To fire a gas thruster, a knob at one end of its 60 bar nitrogen tank must open a seat at the other. Design the needle between them, five a year. From the edge of the 3 mm bronze seat: an M6x1 thread in the same bronze piece runs from 4.5 to 15 mm, behind a 5 mm bore, into which a 3 mm cross hole at 2.5 mm lets the gas. A plain 6 mm bore in a bonnet runs from 189 to 198 mm, where it narrows to 4.7 mm up to 206; the needle must seal in that bore with a 3.5x1.5 O-ring, and stop against the narrowing after 1.5 mm of lift. The knob's 4 mm hole starts at 207 mm, with an M4 set screw at 211. Closing takes 0.5 N m, but a careless hand may apply 1.5 N m.

The O-ring's groove settles the material. Its floor is 3.5 mm across, and 1.5 N m twists it with 16 × 1,500 / (π × 3.5³) = 178 MPa. Annealed 304 yields in shear near 120 MPa; tempered 420, with a yield of 600 MPa, bears it.

I start from 6 mm ground bar and turn only its ends, so the long middle stays straight and needs no work. The tip is a 60° cone on a 4 mm nose, with 12 mm of M6 thread cut in the same chucking so that cone and thread are true to each other. At the far end, a 5.95 mm piston with the O-ring slides in the bonnet. It steps down to a 4.5 mm neck at 196.5 mm, and that step meets the bonnet after 1.5 mm: it is the open stop, and keeps the gas from driving the needle out. The last 7 mm are 3.95 mm across, with a flat for the set screw.

The model, in build123d:

```python
"""Feed needle. Reaches through the tank, and screws into the bulkhead just behind its cone.

z runs from the tip to the knob; the seat's edge is at z = -185.5.
"""

import math
from collections import namedtuple
from build123d import *

Thread = namedtuple("Thread", "d pitch angle", defaults=[60])
Groove = namedtuple("Groove", "d z width")  # diameter of its floor, lower flank, width
Cord = namedtuple("Cord", "bore cord")  # an O-ring
Washer = namedtuple("Washer", "inside outside t")
FIT = 0.05  # small running and locating fits, off the shaft
EDGE = 0.3
SMALL_EDGE = 0.2
NEEDLE_THREAD = Thread(6, 1)
SPINDLE_SEAL = Cord(3.5, 1.5)
NARROW_GROOVE = 2
STEM_RING = Washer(18.2, 22, 1.5)
BARREL_SEEN = 135
CAP_L = 25
BOSS_L = 5.5
COLLAR_L = 29
FLOOR_X = 16
BULKHEAD_T = 14
FEED_STEM_L = 46.5
SEAT_D = 3
STEM_END_Z = 12.5
SPINDLE_D = 6
TIP_D = 1.5
TIP_ANGLE = 30
SPINDLE_SEAL_Z = 6
PISTON_TOP = 11
NEEDLE_NOSE_D = 4
NEEDLE_NOSE_L = 6
PISTON_FOOT = 1
NEEDLE_NECK_D, NECK_EDGE = 4.5, 0.05  # the step from neck to piston is the feed's open stop
SHANK_D = 4
SHANK_L = 7
SHANK_FLAT = 1.5
SHANK_FLAT_L = 5.8
KNOB_Z = 21.5
RIM_X = COLLAR_L / 2
CAP_X = RIM_X + BARREL_SEEN
STEM_X = CAP_X + CAP_L + BOSS_L + STEM_RING.t
SPINDLE_TOP = KNOB_Z + SHANK_L
NEEDLE_SEAT_Z = STEM_END_Z - (STEM_X + FEED_STEM_L - FLOOR_X - BULKHEAD_T)


def tan(angle):
    return math.tan(math.radians(angle))


def half_section(outside, inside=None, plane=Plane.XZ):
    """Half the section of a turned piece. Corners are (diameter, z) or (diameter, z, chamfer), in rising order."""
    corners = outside + (inside or [(0, outside[0][1]), (0, outside[-1][1])])[::-1]
    with BuildSketch(plane) as section:
        Polygon(*[(d / 2, z) for d, z, *_ in corners], align=None)
        for d, z, *edge in corners:
            if edge:
                chamfer(section.vertices().sort_by_distance((d / 2, z, 0))[0], edge[0])
    return section.sketch


def groove_section(groove, mouth, plane=Plane.XZ):
    """Half the section of a groove, from its floor to the diameter mouth."""
    with BuildSketch(plane) as section:
        with Locations(((groove.d + mouth) / 4, groove.z + groove.width / 2)):
            Rectangle(abs(groove.d - mouth) / 2, groove.width)
    return section.sketch


def tip(thread, z):
    """The chamfered corner at which a male thread starts."""
    return thread.d, z, round(thread.pitch * 2 / 3, 1)


PISTON_D = SPINDLE_D - FIT
SPINDLE_GROOVE = Groove(SPINDLE_SEAL.bore, SPINDLE_SEAL_Z, NARROW_GROOVE)
SHANK = [(SHANK_D - FIT, KNOB_Z), (SHANK_D - FIT, SPINDLE_TOP, EDGE)]


def cone(seat_z, d):
    """A needle's tip, which shuts on the seat at seat_z and widens to d."""
    return [(across, seat_z + (across - SEAT_D) / 2 / tan(TIP_ANGLE)) for across in (TIP_D, d)]


NEEDLE_THREAD_Z = NEEDLE_SEAT_Z + NEEDLE_NOSE_L
NEEDLE_TIP = [*cone(NEEDLE_SEAT_Z, NEEDLE_NOSE_D), (NEEDLE_NOSE_D, NEEDLE_THREAD_Z), tip(NEEDLE_THREAD, NEEDLE_THREAD_Z)]
NEEDLE_HEAD = [(SPINDLE_D, PISTON_FOOT - 1), (PISTON_D, PISTON_FOOT), (PISTON_D, PISTON_TOP, SMALL_EDGE), (NEEDLE_NECK_D, PISTON_TOP),
               (NEEDLE_NECK_D, KNOB_Z, NECK_EDGE), *SHANK]

with BuildPart() as needle:
    revolve(half_section(NEEDLE_TIP + NEEDLE_HEAD), Axis.Z)
    revolve(groove_section(SPINDLE_GROOVE, SPINDLE_D), Axis.Z, mode=Mode.SUBTRACT)
    with Locations((0, SHANK_FLAT, SPINDLE_TOP)):  # flat for the set screw
        Box(SHANK_D, SHANK_D, SHANK_FLAT_L, align=(Align.CENTER, Align.MIN, Align.MAX), mode=Mode.SUBTRACT)

result = needle.part
```
